This plate closes the open side of a fan's impeller and turns with it at 24,000 rpm. Depths run from the blades' plane towards the inlet.

- The impeller, glass-filled nylon and 65 mm across, has nine curved blades about 1 mm thick at the edge, which reach 0.3 mm past that plane. They run from 14.3 mm radius at 0°, through 22 mm at −34°, to 31.3 mm at −64°.
- Each blade has a stud at 22 mm radius, to be welded in by ultrasound. It is 2 mm across as moulded and 1.8 mm once welded, with a 1.5 mm tip that leads it in.
- The fixed cover lies at depth 2.2. Round the inlet it has a trough between radii of 12.15 and 14.05 mm, down to depth 5.6.
- The fan makes about 3 kPa, and as little air as possible may leak back to the inlet.
- The drum's bore is 71 mm. The cover's spigot stands in it up to depth 0.7, with a bore of 68.4 mm.
- 50,000 a year.

Leakage back to the inlet decides the shape. A flat plate over a flat cover would leave an open gap all round, so I hang a lip from the inlet's edge into the trough. It is 1.2 mm thick, between radii of 12.5 and 13.7 mm, and reaches depth 5. Air has to go down one side and up the other, through 0.35 mm.

The plate itself is 1.3 mm thick and 65 mm across, like the impeller, and runs 0.9 mm clear of the cover.

It is moulded in the same glass-filled nylon as the impeller, because an ultrasonic weld needs both sides to melt alike. Grooves 0.3 mm deep take the blades' edges, so air can't slip over them from one passage to the next. Nine holes take the studs, each with a small countersink in which the weld's flash can collect. The holes are moulded 1.6 mm across, which gives a 2 mm stud 0.2 mm a side to melt and still lets its 1.5 mm tip in. At their welded size of 1.8 mm they would leave it only 0.1 mm a side, half of what the joint needs.

The inlet's edge is bevelled on the blade side, where the air turns outwards.

The part in FreeCAD (millimetres):

```python
"""Impeller shroud. Its lip runs in the cover's trough; grooves take the blades' edges, and holes their studs, with a countersink for the flash.
The blades' plane is z = 34, and the inlet lies towards -z; angles run anticlockwise, seen from +z."""

import math
import FreeCAD as App
import Part
from FreeCAD import Vector

IMPELLER_R = 32.5
EYE_R = 12.5
BLADES = 9
SHROUD_Z = 32.7
BLADE_Z = 34
BLADE_LINE = ((14.3, 0), (22, -34), (31.3, -64))  # radius and angle
STUD_D = 1.8
EYE_LIP = 1.2
EYE_LIP_Z = 29
Z = Vector(0, 0, 1)


def tan(degrees):
    return math.tan(math.radians(degrees))


def polar(r, angle):
    return Vector(r * math.cos(math.radians(angle)), r * math.sin(math.radians(angle)), 0)


def disc(d, z0, z1, at):
    """Plain cylinders between two heights."""
    return [Part.makeCylinder(d / 2, abs(z1 - z0), Vector(p.x, p.y, min(z0, z1))) for p in at]


def peg(d, root, tip, at, draft):
    """Drafted posts or core pins, d across at the tip."""
    height = abs(tip - root)
    return [Part.makeCone(d / 2 + height * tan(draft), d / 2, height, Vector(p.x, p.y, root), Vector(0, 0, tip - root))
            for p in at]


def lathe(*points):
    """Revolves a profile of (radius, z) about Z."""
    profile = Part.makePolygon([Vector(r, 0, z) for r, z in points + points[:1]])
    return Part.Face(profile).revolve(Vector(0, 0, 0), Z, 360)


def swept_back(line, count, width):
    """A ring of curved blades, each through three points of radius and angle."""
    start, mid, end = [polar(r, turn) for r, turn in line]
    middle = Part.Arc(start, mid, end).toShape()
    centre = middle.Curve.Center
    a, b, c = [(p - centre).normalize() * (width / 2) for p in (start, mid, end)]
    first = middle.tangentAt(middle.FirstParameter) * (width / 2)
    last = middle.tangentAt(middle.LastParameter) * (width / 2)
    slot = Part.Face(Part.Wire([
        Part.Arc(start + a, mid + b, end + c).toShape(),
        Part.Arc(end + c, end + last, end - c).toShape(),
        Part.Arc(end - c, mid - b, start - a).toShape(),
        Part.Arc(start - a, start - first, start + a).toShape(),
    ]))
    return [slot.rotated(Vector(0, 0, 0), Z, 360 * k / count) for k in range(count)]


STUDS = [polar(BLADE_LINE[1][0], BLADE_LINE[1][1] + 360 * k / BLADES) for k in range(BLADES)]
melt = 0.1  # draws the holes as moulded, 1.6 mm across; 0 gives them as welded

shroud = lathe((EYE_R + 0.05, EYE_LIP_Z), (EYE_R + EYE_LIP - 0.05, EYE_LIP_Z), (EYE_R + EYE_LIP, SHROUD_Z), (IMPELLER_R, SHROUD_Z), (IMPELLER_R, BLADE_Z),
               (EYE_R + 0.6, BLADE_Z), (EYE_R, BLADE_Z - 0.7))
grooves = [blade.translated(Vector(0, 0, BLADE_Z)).extrude(Vector(0, 0, -0.3)) for blade in swept_back(BLADE_LINE, BLADES, 1.1)]
shroud = shroud.cut(grooves)
shroud = shroud.cut(disc(STUD_D - 2 * melt, SHROUD_Z, BLADE_Z, STUDS))
shroud = shroud.cut(peg(STUD_D, BLADE_Z, BLADE_Z - 0.2, STUDS, 50))

result = shroud.removeSplitter()
Part.show(result)
```
